This is the body of a 2U rack transfer switch: 431.8 wide, 236.2 deep, 86.9 high under its cover, at most 2 kg. 4,000 a year, indoors. Datum: mid-width, front face, underside; mm.
- Cover, M3 (x,y): (-204.9,9.7),(-26,5.2),(±210.7,118.1),(210.7,14).
- Rear panel inside the walls, M3 at y 230.2: floor x -166/43.5/166; sides z 43.5.
- Boards, terminal block, M3, 8 up: (-197,27),(-80,27),(36,27),(202,36),(128,46),(62,92),(80,92),(-194,130),(-140,130),(-100,130),(-47,130),(14,130),(80,139),(202,139),(-185.5,171),(-116.5,171).
- Earth studs, M4: (-198,168),(-103,168),(72,160); left wall (y,z) (157,74). Cable ties: (40,178),(95,178).
- Lamp board 6 behind the face, M3 (x,z): (-110,20.9),(-80,20.9),(19,20.9).
- 3 mm lamps, pitch 6.35 from x -64.3: seven at 10.9/10.9/10.9/10.9/8.5/6/3.5 above and below z 20.9, then four on it. Legends: (-70.65,10),(-70.65,31.8),(7.5,20.9). Key stem, 5.4: (-98.8,20.9). Overlay 163.6x38.4: (-55.3,20.8).
- Module at x 123.75, 154.4 wide, up to z 42.9, on a 136.6 runner; its bay, M3: (85.75,36),(161.75,36).
- Each side (y,z): brackets, M4, 20.8 squares about (26.1,21.8),(210.1,21.8), carrying 8.5 kg; rails, 5 mm holes, 5x2, 35.56x44.45 apart, about (139,44).

Floor, front and sides are one blank of DC01 steel, punched, folded and powder coated. At 1.2 mm it weighs 0.18 m2 x 1.2 mm x 7,850 kg/m3 = 1.7 kg. At 1.5 mm it would be 2.1 kg, over the limit.

Inward flanges, 11 mm wide, take clinched nuts for the cover. Outside its middle 200 mm, the front flange ends 4.3 mm behind the face, so that it clears the punch that folds the sides.

The brackets' M4 screws would find only 1.2/0.7 = 1.7 threads in the sheet. Drawn collars make that 2.5 mm, or 3.6 threads.

The module's opening is 156.6 x 43.3 mm, which leaves 1.1 mm a side. A jamb folded in at each side stiffens the cut edge. Two bridges lanced from the floor guide the runner with 0.3 mm a side, and two more take the cable ties, so neither needs a loose part.

Boards stand on standoffs clinched into 4.2 mm holes. The holes for the rear panel's and the bay's screws are countersunk, so those heads lie flush with the floor and sides.

The part in CadQuery (millimetres):

```python
"""Chassis."""

import cadquery as cq

WIDTH, DEPTH, HEIGHT = 431.8, 236.2, 88.1
SHEET, BEND = 1.2, 0.8  # steel thickness and inside bend radius
SIDE, WALL_TOP = WIDTH / 2, HEIGHT - SHEET
KNEE = SHEET + BEND  # where a bend runs out into the flat
RELIEF = KNEE + SHEET / 2
FLANGE, MITRE = 11, 0.2  # width of the flanges and the gap where they meet
LIP, FRONT_SEAT = 4.3, 100  # the front's flange clears the punch that folds the sides, and is full width only in the middle
SIDE_FOLD = LIP + MITRE  # where the sides' bends begin
FOLD_PLAY = 0.3  # a side, for two coats and the scatter of the bends
SCREW_IN = 5.2
REAR_IN = 6
CORNER_TAB = (16, 11)  # on the left flange
FRONT_SCREWS = [(FLANGE - SIDE, SIDE_FOLD + SCREW_IN), (-26, SCREW_IN)]  # the corner screw stands 4.5 further back, on the tab
SIDE_SCREWS = [(SIDE - SCREW_IN, 14), (SIDE - SCREW_IN, DEPTH / 2), (SCREW_IN - SIDE, DEPTH / 2)]
FLOOR_SCREWS = [(x, DEPTH - REAR_IN) for x in (-166, 43.5, 166)]
END_SCREW_Z = 43.5
BRACKET_AT, BRACKET_PITCH = (26.1, 21.8), 20.8  # four M4 for a rack bracket, at each end of each side
RAIL_AT, RAIL_PITCH, RAIL_HOLE = (139, 44), (35.56, 44.45), 5
MARK_WIDTH, MARK_DEPTH = 0.7, 0.2
FLOOR_TIES = [(40, 178), (95, 178)]  # bridges for the banks' neutrals
M4 = 4
CLINCH_HOLE = 4.2
SINK = 6
SINK_HOLE = 4.3
COLLAR = 1.3  # drawn collar for M4
EARTH_STUDS = [(-198, 168), (-103, 168), (72, 160)]  # in the floor: each cord has its own, and the banks share one
WALL_STUD = (157, 74)
OVERLAY = (163.6, 38.4)
OVERLAY_AT = (-55.3, 20.8)
OVERLAY_MARK = 9
PATH_X = -64.3
PATH_Z = 20.9
LAMP_PITCH = 6.35
PATH_RISE = [10.9, 10.9, 10.9, 10.9, 8.5, 6, 3.5]  # of each source's lamps from the output's line
PATH_LAMPS = [(PATH_X + k * LAMP_PITCH, PATH_Z + way * rise) for way in (1, -1) for k, rise in enumerate(PATH_RISE)]
PATH_LAMPS += [(PATH_X + k * LAMP_PITCH, PATH_Z) for k in range(7, 11)]
PREFERENCE_AT = (-98.8, PATH_Z)
SOURCE_LEGENDS, OUTPUT_LEGEND = [(PATH_X - LAMP_PITCH, PATH_Z + way * PATH_RISE[0]) for way in (1, -1)], (7.5, PATH_Z)  # lit from behind, through the overlay's print
LAMP_CLEAR, LEGEND_HOLE, LEGEND_SLOT = 3.8, 4.5, 8  # in the steel behind the overlays
LAMP_POSTS = [(x, PATH_Z) for x in (-110, -80, 19)]
KEY_HOLE = 6.3
MODULE_X = 123.75
OPENING, OPENING_TOP, JAMB_TOP = 78.3, 43.3, 41.3  # half width and heights of the opening in the front
CARRIER = 68.3
GUIDE = (18, 4, 1.5)
GUIDE_Y = 15
GUIDES = [(MODULE_X + way * (CARRIER + FOLD_PLAY + GUIDE[1] / 2), GUIDE_Y) for way in (-1, 1)]
TIE_BRIDGE = (18, 4, 3)
BAY_SCREWS = [(MODULE_X + way * 38, 36) for way in (-1, 1)]
POWER_POSTS = [*[(x, 27) for x in (-197, -80, 36)], *[(x, 130) for x in (-194, -140, -100, -47, 14)], (62, 92)]
CONTROL_POSTS = [(80, 92), (128, 46), (202, 36), (80, 139), (202, 139)]
BLOCK_AT = (-151, 171)
BLOCK_POSTS = [(BLOCK_AT[0] + way * 34.5, BLOCK_AT[1]) for way in (-1, 1)]


def both(half, middle=0):
    return middle - half, middle + half


def slab(x, y, z):
    """A box between two values on each axis."""
    size = [abs(b - a) for a, b in (x, y, z)]
    return cq.Workplane("XY").box(*size).translate(tuple(sum(span) / 2 for span in (x, y, z)))


def pull(sketch, span, plane="XY"):
    """Extrudes a sketch between two values of the axis square to its plane."""
    way = -1 if plane == "XZ" else 1
    return cq.Workplane(plane).workplane(offset=way * span[0]).placeSketch(sketch).extrude(way * (span[1] - span[0]))


def strip(points, radius=BEND):
    """The section of a bent sheet whose middle runs through the points; radius is the inside one."""
    line = [cq.Vector(*p) for p in points]
    ways = [(b - a).normalized() for a, b in zip(line, line[1:])]
    sides, corners = {1: [], -1: []}, []
    for point, before, after in zip(line, ways[:1] + ways, ways + ways[-1:]):
        mitre = cq.Vector(0, 0, 1).cross(before + after) * (1 / (1 + before.dot(after)))
        left = before.cross(after).z
        for side, edge in sides.items():
            edge.append((point + mitre * (side * SHEET / 2)).toTuple())
            if abs(left) > 1e-6:
                corners.append((edge[-1], radius if side * left > 0 else radius + SHEET))
    outline = [cq.Vector(*p) for p in sides[-1] + sides[1][::-1]]
    section = cq.Sketch().face(cq.Wire.makePolygon(outline, close=True))
    for corner, r in corners:
        section = section.reset().vertices(cq.selectors.NearestToPointSelector(corner)).fillet(r)
    return section.reset()


def grid(pitch, count, middle=(0, 0)):
    return [(middle[0] + (i - (count[0] - 1) / 2) * pitch[0], middle[1] + (j - (count[1] - 1) / 2) * pitch[1]) for i in range(count[0]) for j in range(count[1])]


def lanced_bridge(body, x, y, size=TIE_BRIDGE, plane="XZ"):
    """A strap lanced up from the floor, for a cable tie or as a guide. It arches in the given plane."""
    length, width, high = size
    along, across = (x, y) if plane == "XZ" else (y, x)
    near, far = both(length / 2, along)
    span = both(width / 2, across)
    low = SHEET / 2
    hump = [(near - 1, low), (near, low), (near + high, low + high), (far - high, low + high), (far, low), (far + 1, low)]
    body = body.cut(pull(strip([hump[0], hump[-1]]), span, plane))
    return body.union(pull(strip(hump, 0.3), span, plane))


BRACKET_HOLES = [p for y in (BRACKET_AT[0], DEPTH - BRACKET_AT[0]) for p in grid((BRACKET_PITCH, BRACKET_PITCH), (2, 2), (y, BRACKET_AT[1]))]
RAIL_HOLES = grid(RAIL_PITCH, (5, 2), RAIL_AT)
OVERLAY_MARKS = [  # stamped lines round the overlay's corners; they stop short of each other and of the bend
    ((OVERLAY_MARK, MARK_WIDTH), [(x, OVERLAY_AT[1] + (OVERLAY[1] + MARK_WIDTH) / 2) for x in both((OVERLAY[0] - OVERLAY_MARK) / 2 - KNEE, OVERLAY_AT[0])]),
    ((MARK_WIDTH, OVERLAY_MARK), grid((OVERLAY[0] + MARK_WIDTH, OVERLAY[1] - OVERLAY_MARK), (2, 2), (OVERLAY_AT[0], OVERLAY_AT[1] + MARK_WIDTH))),
]

mid, top = SHEET / 2, WALL_TOP - SHEET / 2
flat, lid = (KNEE, WALL_TOP - KNEE), (WALL_TOP - SHEET, WALL_TOP)

# floor and side walls
section = [(FLANGE - SIDE, top), (mid - SIDE, top), (mid - SIDE, mid), (SIDE - mid, mid), (SIDE - mid, top), (SIDE - FLANGE, top)]
chassis = pull(strip(section), (SIDE_FOLD, DEPTH), "XZ")
chassis = chassis.union(slab((KNEE - SIDE, CORNER_TAB[0] - SIDE), (SIDE_FOLD, SIDE_FOLD + CORNER_TAB[1]), lid))
for way in (-1, 1):
    chassis = chassis.union(slab((way * SIDE, way * (SIDE - SHEET)), (SHEET + MITRE, SIDE_FOLD), flat))
    root, tip = way * (SIDE - RELIEF), way * (SIDE - FLANGE)
    chassis = chassis.cut(  # mitre to the rear panel
        cq.Workplane("XY", origin=(0, 0, lid[0]))
        .polyline([(root, DEPTH), (root, DEPTH - RELIEF - MITRE), (tip, DEPTH - FLANGE - MITRE), (tip, DEPTH)])
        .close()
        .extrude(SHEET)
    )

# front wall and its top flange
chassis = (
    chassis.union(pull(strip([(FLANGE, mid), (mid, mid), (mid, FLANGE)]), both(SIDE - RELIEF), "YZ"))
    .union(pull(strip([(mid, KNEE), (mid, top), (LIP, top)]), both(SIDE), "YZ"))
    .union(slab(both(FRONT_SEAT), (LIP, FLANGE), lid))
)

# the module's opening, with a jamb folded in at each side
chassis = chassis.cut(slab(both(OPENING, MODULE_X), (0, RELIEF), (0, OPENING_TOP)))
chassis = chassis.cut(
    cq.Workplane("YZ", origin=(MODULE_X, 0, 0))
    .polyline([(0, 0.55), (KNEE, KNEE), (KNEE, OPENING_TOP), (0, OPENING_TOP)])
    .close()
    .extrude(OPENING + RELIEF, both=True)
)
for way in (-1, 1):
    x = MODULE_X + way * (OPENING + mid)
    chassis = chassis.union(pull(strip([(x + way * RELIEF, mid), (x, mid), (x, LIP)]), (RELIEF, JAMB_TOP)))

# lamp panel
chassis = chassis.cut(
    cq.Workplane("XZ")
    .pushPoints(PATH_LAMPS).circle(LAMP_CLEAR / 2)
    .pushPoints(SOURCE_LEGENDS).circle(LEGEND_HOLE / 2)
    .pushPoints([OUTPUT_LEGEND]).slot2D(LEGEND_SLOT, LEGEND_HOLE)
    .pushPoints([PREFERENCE_AT]).circle(KEY_HOLE / 2)
    .pushPoints(LAMP_POSTS).circle(CLINCH_HOLE / 2)
    .extrude(-SHEET)
)
for size, at in OVERLAY_MARKS:
    chassis = chassis.cut(cq.Workplane("XZ").pushPoints(at).rect(*size).extrude(-MARK_DEPTH))

# side walls: tapped collars for the rack brackets, and the rail holes
for way in (-1, 1):
    wall = cq.Workplane("YZ", origin=(way * SIDE, 0, 0))
    chassis = (
        chassis.union(wall.pushPoints(BRACKET_HOLES).circle((M4 + SHEET) / 2).extrude(-way * (SHEET + COLLAR), combine=False))
        .cut(wall.pushPoints(BRACKET_HOLES).circle(M4 / 2).extrude(-way * 3, combine=False))
        .cut(wall.pushPoints(RAIL_HOLES).circle(RAIL_HOLE / 2).extrude(-way * SHEET, combine=False))
    )

# clinched hardware and screws
chassis = (
    chassis.cut(cq.Workplane("XY", origin=(0, 0, lid[0])).pushPoints(FRONT_SCREWS + SIDE_SCREWS).circle(CLINCH_HOLE / 2).extrude(SHEET))
    .cut(cq.Workplane("XY").pushPoints(POWER_POSTS + CONTROL_POSTS + BLOCK_POSTS).circle(CLINCH_HOLE / 2).extrude(SHEET))
    .cut(cq.Workplane("XY").pushPoints(EARTH_STUDS).circle(M4 / 2).extrude(SHEET))
    .cut(cq.Workplane("YZ", origin=(-SIDE, 0, 0)).pushPoints([WALL_STUD]).circle(M4 / 2).extrude(SHEET))
)
for face, at in (
    (cq.Workplane("ZY", origin=(-SIDE, 0, 0)), [(END_SCREW_Z, DEPTH - REAR_IN)]),
    (cq.Workplane("YZ", origin=(SIDE, 0, 0)), [(DEPTH - REAR_IN, END_SCREW_Z)]),
    (cq.Workplane("YX"), [(y, x) for x, y in FLOOR_SCREWS + BAY_SCREWS]),
):
    chassis = chassis.copyWorkplane(face).pushPoints(at).cskHole(SINK_HOLE, SINK, 90, depth=SHEET)
for at in FLOOR_TIES:
    chassis = lanced_bridge(chassis, *at)
for at in GUIDES:
    chassis = lanced_bridge(chassis, *at, GUIDE, "YZ")

result = chassis
```
